Job: the bone behind a robot hand's little finger, linking the knuckle to a ball joint in the palm. It cups by 9° with the joint. Twenty a year, dry indoor use.

Take the finger's bending axis as origin, x ahead, y to the thumb, z to the back.

The joint's centre is at (−59.7, 12.2, 8.3). A round shank, 4.48 mm in diameter, points from it toward the knuckle, 15° to the little finger's side and 5° upward. It ends 16 mm from the centre and has a 2 mm cross hole at 13 mm. A fixed plate covers the first 7.7 mm.

At the knuckle, a tongue 2.3 mm thick lies 0.1 to 2.4 mm above the axis, turning on a 2.5 mm pin at x = −7, with its stop wall at x = −9.5. A link's ball is screwed on from below with M2 at (−22, 2.5), seat at z = −0.3.

The shank must sit without play. A fingertip 66 mm ahead may carry 5 N.

The shank sits well above the knuckle, so the bone climbs in steps: a low bar at the fork, a middle step, and a block round the shank. Each step has flat faces, so 7075 can be milled from both sides and then slotted for the tongue.

The block begins 9.8 mm from the joint's centre, 2.1 mm clear of the fixed plate. It is 8 mm wide, and its 4.5 mm socket goes 0.8 mm deeper than the shank. A coiled pin through the cross hole sets the angle and stops the shank pulling out. An M2.5 set screw from above presses out the remaining play.

The fork has a 2.5 mm slot between 2.5 mm cheeks. At the link's screw hole the bar is about 5.5 mm wide and 4.5 mm high. With 5 N at the fingertip it sees 5 × 88 / 12 = 37 MPa. The first step is thinner: low bar and middle step overlap by only 2 mm in length and 2 mm in height, which leaves a slanting throat 2.8 mm thick and about 7 mm wide. It sees 5 × 96 / 9.3 = 52 MPa, about a tenth of the 500 MPa at which 7075-T6 yields.

CAD program (OpenSCAD, mm):

```openscad
// Little metacarpal.

$fn = 96;
eps = 0.01;

KNUCKLE = [49.5, -53, -11];
YAW = -19;
PITCH = 4;
ROLL = 5;
M2 = 2;
M2_5 = 2.5;
LEAD = 0.3;
// spread pin behind the flexion axis; tongue behind the pin; heights of the fork's four faces
SPREAD_X = -7;
TAIL = 2.5;
FORK = [-2.5, 0, 2.5, 5];
SPREAD_PIN = 2.5;
COILED_PIN_L = 8;
FORK_BACK = -12;
BAR_W = 4.6;
BAR_LOW = 0.5;
// bosses under the metacarpals, and the depth of their M2 holes
BALL_SEAT = -0.3;
BLIND = 4.3;
NECK_L = 8;
SHANK_D = 4.5;
SHANK_L = 16;
CROSS_PIN = 2;
CROSS_PIN_X = 13;
// in the whole hand's frame, like the knuckle above; the shank's angle from the finger's line
LITTLE_BALL = [-2.5, -23, 2.5];
LITTLE_SHANK_YAW = -15.5;
CROSS_LINK = [-22, 2.5];  // seat of its ball

function rot_x(a, v) = [v.x, v.y * cos(a) - v.z * sin(a), v.y * sin(a) + v.z * cos(a)];
function rot_y(a, v) = [v.x * cos(a) + v.z * sin(a), v.y, -v.x * sin(a) + v.z * cos(a)];
function rot_z(a, v) = [v.x * cos(a) - v.y * sin(a), v.x * sin(a) + v.y * cos(a), v.z];

// Directions from the knuckle's frame to the hand's, and back
function to_hand(v) = rot_z(YAW, rot_y(PITCH, rot_x(ROLL, v)));
function to_knuckle(v) = rot_x(-ROLL, rot_y(-PITCH, rot_z(-YAW, v)));

function heading(v) = atan2(v.y, v.x);

// The shank's eye is level in the hand's frame
EYE_YAW = heading(to_hand([cos(LITTLE_SHANK_YAW), sin(LITTLE_SHANK_YAW), 0]));
LITTLE_SOCKET = to_knuckle(LITTLE_BALL - KNUCKLE);
BASE_YAW = heading(to_knuckle([cos(EYE_YAW), sin(EYE_YAW), 0]));

half = BAR_W / 2;

// A point along and across the shank, in plan
function at(x, y) = [
    LITTLE_SOCKET.x + x * cos(BASE_YAW) - y * sin(BASE_YAW),
    LITTLE_SOCKET.y + x * sin(BASE_YAW) + y * cos(BASE_YAW)
];

// Extrudes a sketch between two heights
module slab(low, high) {
    translate([0, 0, low])
        linear_extrude(height = high - low)
            children();
}

module in_socket() {
    translate(LITTLE_SOCKET)
        rotate([-ROLL, 0, 0])
            rotate([0, -PITCH, 0])
                rotate([0, 0, EYE_YAW - YAW])
                    children();
}

module knuckle_fork() {
    slab(FORK[0], FORK[3]) {
        polygon([[FORK_BACK, -half], [SPREAD_X, -half], [SPREAD_X, half], [FORK_BACK, half]]);
        translate([SPREAD_X, 0])
            circle(d = BAR_W);
    }
}

module knuckle_fork_cuts() {
    translate([SPREAD_X - TAIL, -BAR_W, FORK[1]])
        cube([TAIL - SPREAD_X, 2 * BAR_W, FORK[2] - FORK[1]]);

    // Reamed hole, with a lead-in on the top face
    translate([SPREAD_X, 0, FORK[0] - eps])
        cylinder(d = SPREAD_PIN, h = FORK[3] - FORK[0] + 2 * eps);
    translate([SPREAD_X, 0, FORK[3] - LEAD])
        cylinder(r1 = SPREAD_PIN / 2, r2 = SPREAD_PIN / 2 + LEAD + eps, h = LEAD + eps);
}

module shank_socket() {
    translate([3, 0, 0])
        rotate([0, 90, 0])
            cylinder(d = SHANK_D, h = SHANK_L + 0.8 - 3);
    translate([CROSS_PIN_X, 0, 0])
        rotate([90, 0, 0])
            cylinder(d = CROSS_PIN, h = 2 * COILED_PIN_L, center = true);
}

difference() {
    union() {
        slab(BAR_LOW, FORK[3])
            polygon([[FORK_BACK, -half], [FORK_BACK, half], [-18, 3.5], at(30, 3.5), at(30, -3.5)]);
        slab(3, 7)
            polygon([at(14, -3.5), at(32, -3.5), at(32, 3.5), at(14, 3.5)]);
        slab(4.8, 14)
            polygon([at(NECK_L + 1.8, -4), at(18.5, -4), at(18.5, 4), at(NECK_L + 1.8, 4)]);
        knuckle_fork();
        slab(BALL_SEAT, BAR_LOW + 1)
            translate(CROSS_LINK)
                circle(r = 2);
    }

    knuckle_fork_cuts();

    in_socket() {
        shank_socket();
        // a set screw takes up the shank's play
        translate([CROSS_PIN_X, 0, 0])
            cylinder(d = M2_5, h = 12);
    }

    slab(BALL_SEAT - eps, BALL_SEAT + BLIND)
        translate(CROSS_LINK)
            circle(d = M2);
}
```
